- Task: takes a motor's drive into the first gear stage of a robot's wrist, up to 6,600 rpm both ways.
- Datum: the forearm's front face, z = 0, counting toward the wrist.
- Mates with a hardened wheel of 67 teeth, module 2, at z 50 to 68, its axis 84 away.
- Two 6003 bearings (17 × 35 × 10) at z 12 to 22 and 73 to 83.
- A lip seal for a 17 shaft at z 4.7 to 11.7.
- Driven by a hexagon socket, 14.1 across flats and 25 deep, its mouth at z = −17. The socket is pushed on blind from behind.
- The seal and rear bearing slide on over the driven end.
- Torque: 3.1 N m continuous, 7.7 peak. Oil bath.
- 30 a year.

The 84 mm centres leave 17 teeth for the pinion. Its root is only 29 across, so a separate gear on a 17 mm shaft would have 6 mm of wall before any keyway. I make gear and shaft in one.

Tooth load is small, 7.7 / 0.017 = 450 N at peak, but the teeth run at nearly 12 m/s. They are there to resist wear, hence 16MnCr5, hobbed and case hardened, with both journals ground. The teeth are 20 wide and overlap the wheel by 1 mm each side.

Shoulders 22 across meet the bearings. They are 50.7 apart between bearing faces 51 apart, which leaves 0.3 mm of end play for warming up.

The driven end is a milled hexagon, 14 across flats and 25 long. Its corners measure 16.2, so the bearing passes over it; the seal's lip, about 16 across when free, brushes the corners. It enters the socket 23 mm, 21 of them at its full section.

The driven end has two lead-ins. A journal with a square edge at z = −15 would stand 0.5 mm outside the free lip all round and could cut it, so the journal starts with a polished cone, from 15 to 17 across over z = −15 to −13, whose foot lies inside the lip. The hexagon's corners stand 0.6 mm above that foot. Tape over the hexagon and the cone's foot guards the lip while the seal goes on.

The socket must find the hexagon blind, and a square end would leave it only 0.05 mm a side. The tip is therefore a cone 2 mm long that starts at 13 across. That leaves 0.55 mm a side, and the tip enters at any angle before the socket is turned to fit.

The model, in CadQuery:

```python
"""A4 pinion."""

import math
import cadquery as cq


def polar(radius, angle):
    return radius * math.cos(math.radians(angle)), radius * math.sin(math.radians(angle))


BACKLASH = 0.06  # in modules
BEARING_FIT = 0.01
WRIST_MODULE = 2
PINION_TEETH = 17
PLATE_THICK = 22
GEAR_ROOM_Z = 73
A4_WHEEL_Z = 50
WHEEL_FACE = 18
PINION_FLOAT = 0.3
PINION_FACE = (A4_WHEEL_Z - 1, A4_WHEEL_Z + WHEEL_FACE + 1)
JOURNAL_R = (17 + BEARING_FIT) / 2
COLLAR_R = 11
SHAFT_END = 82.5
LEAD_IN = 0.6
DRIVE_HEX, DRIVE_HEX_LENGTH = 14, 25


def involute_teeth(module, teeth, z0, z1):
    """Spur gear of 20 degrees pressure angle, with a tooth on +x."""
    pitch = module * teeth / 2
    base, root, tip = pitch * math.cos(math.radians(20)), pitch - 1.25 * module, pitch + module
    roll = lambda r: math.tan(math.acos(base / r)) - math.acos(base / r)
    half = lambda r: math.degrees((math.pi * module / 2 - BACKLASH * module) / (2 * pitch) + roll(pitch) - roll(r))
    foot = half(base) + math.degrees(0.25 * (base - root) / root)
    middle = (base + tip) / 2
    gear = cq.Workplane("XY", origin=(0, 0, z0)).moveTo(*polar(root, -foot))
    for k in range(teeth):
        at = 360 * k / teeth
        if k > 0:
            gear = gear.lineTo(*polar(root, at - foot))
        gear = (
            gear.lineTo(*polar(base, at - half(base)))
            .threePointArc(polar(middle, at - half(middle)), polar(tip, at - half(tip)))
            .lineTo(*polar(tip, at + half(tip)))
            .threePointArc(polar(middle, at + half(middle)), polar(base, at + half(base)))
            .lineTo(*polar(root, at + foot))
        )
    return gear.close().extrude(z1 - z0)


def spin(profile):
    """Revolves a (radius, height) profile about the z axis."""
    return cq.Workplane("XZ").polyline(profile).close().revolve(360, (0, 0, 0), (0, 1, 0))


shoulder = DRIVE_HEX_LENGTH - 40
collar_z = PLATE_THICK + PINION_FLOAT

shaft = spin([
    (0, shoulder),
    (7.5, shoulder),
    (JOURNAL_R, shoulder + 2 * (JOURNAL_R - 7.5)),  # leaves the journal a cone, polished, that starts inside the seal's free lip
    (JOURNAL_R, collar_z),
    (COLLAR_R - LEAD_IN, collar_z),
    (COLLAR_R, collar_z + LEAD_IN),
    (COLLAR_R, GEAR_ROOM_Z - LEAD_IN),
    (COLLAR_R - LEAD_IN, GEAR_ROOM_Z),
    (JOURNAL_R, GEAR_ROOM_Z),
    (JOURNAL_R, SHAFT_END - LEAD_IN),
    (JOURNAL_R - LEAD_IN, SHAFT_END),
    (0, SHAFT_END),
])

drive = (
    cq.Workplane("XY", origin=(0, 0, -40))
    .polygon(6, 2 * DRIVE_HEX / math.sqrt(3))
    .extrude(DRIVE_HEX_LENGTH)
    .cut(spin([(6.5, -40), (8.5, -40), (8.5, -37.5)]))  # the tip's cone finds the socket
)

result = shaft.union(involute_teeth(WRIST_MODULE, PINION_TEETH, *PINION_FACE)).union(drive)
```
